Each wheel of our robot has its gearmotor hung under the deck by a bracket. One design should serve all four corners, where the motors sit in mirrored positions.

Datum: the deck's underside, in the plane of the motor's mounting face. The axle is 23.5 mm down. The face takes four M3 screws, 33 x 18 mm apart and centred on axle height; the axle lies 7.5 mm to one side of their middle. An 8 mm boss surrounds the shaft, with a second one 15 mm further along. The gearbox top is 7.5 mm below the deck.

M3 screws come down through the deck 10 and 24.5 mm inboard of the face, 33 mm apart, in line with the motor's screws. Along the robot there is 50 mm of room. The shaft coupling starts 6 mm outboard of the face.

The wheel's middle is 38 mm outboard. It brings 34 N upwards and 12 N sideways at the floor, 72 mm below the deck. Quantity: 600 a year.

An L of 2 mm steel sheet does this: DC01, laser-cut, bent once and zinc plated. It is 49 mm wide, with a 41 mm leg and a 31.5 mm flange, and the bend has a 2 mm inner radius.

The leg is weakest at its upper motor screws. The moment there is 34 × 37 + 12 × 57.5 = 1,950 N mm. With both countersinks taken out, 36 mm of width remains and the stress is 80 MPa, below the 140 MPa that I allow for DC01.

The axle sits off centre, to the left on some corners and to the right on others. A slot of 24 x 9 mm clears the shaft in both places and the second boss too, so the bracket is symmetric and has no hand. Countersunk motor screws leave the outer face flush.

With the gearbox so close under the deck no spanner fits, so the flange has 4.2 mm holes for clinch nuts. These are drilled in a jig after bending.

The model, in build123d:

```python
"""Motor bracket. The origin is on the outer corner of the bend. It is symmetric, so that one piece serves all four wheels."""

from build123d import *

SIDES = (-1, 1)
m3_clear = 3.4
m3_sink = 6.3
clinch_hole = 4.2
sheet_t = 2
deck_z = 72
wheel_d = 97
axle_x = 94
axle_z = wheel_d / 2
motor_pitch_x = 33
motor_pitch_z = 18
motor_first_hole = 9
bracket_l = 49
bracket_leg = 41
bracket_flange = 31.5
bracket_bend_r = 2
bracket_corner_r = 3
bracket_slot_w = 9
bracket_rows = (12, 26.5)  # clinch nuts, in from the outer face
bracket_x = axle_x + motor_first_hole - motor_pitch_x / 2
shaft_offset = axle_x - bracket_x
bracket_face_holes = [(sx * motor_pitch_x / 2, axle_z - deck_z + sz * motor_pitch_z / 2) for sx in SIDES for sz in SIDES]
bracket_top_holes = [(sx * motor_pitch_x / 2, -row) for sx in SIDES for row in bracket_rows]

with BuildPart() as bracket:
    with BuildSketch(Plane.YZ) as section:
        Polygon((0, 0), (-bracket_flange, 0), (-bracket_flange, -sheet_t), (-sheet_t, -sheet_t), (-sheet_t, -bracket_leg), (0, -bracket_leg), align=None)
        fillet(section.vertices().sort_by_distance((-sheet_t, -sheet_t))[0], bracket_bend_r)
        fillet(section.vertices().sort_by_distance((0, 0))[0], bracket_bend_r + sheet_t)
    extrude(amount=bracket_l / 2, both=True)
    fillet(bracket.edges().filter_by(Axis.Y).group_by(Axis.Z)[0] + bracket.edges().filter_by(Axis.Z).group_by(Axis.Y)[0], bracket_corner_r)
    with BuildSketch(Plane.XZ):
        with Locations((0, axle_z - deck_z)):
            SlotCenterToCenter(2 * shaft_offset, bracket_slot_w)
    extrude(amount=sheet_t, both=True, mode=Mode.SUBTRACT)
    with Locations(*[Location((x, 0, z), (-90, 0, 0)) for x, z in bracket_face_holes]):
        CounterSinkHole(m3_clear / 2, m3_sink / 2, sheet_t, counter_sink_angle=90)
    with Locations(*bracket_top_holes):
        Hole(clinch_hole / 2, sheet_t)

result = bracket.part
```
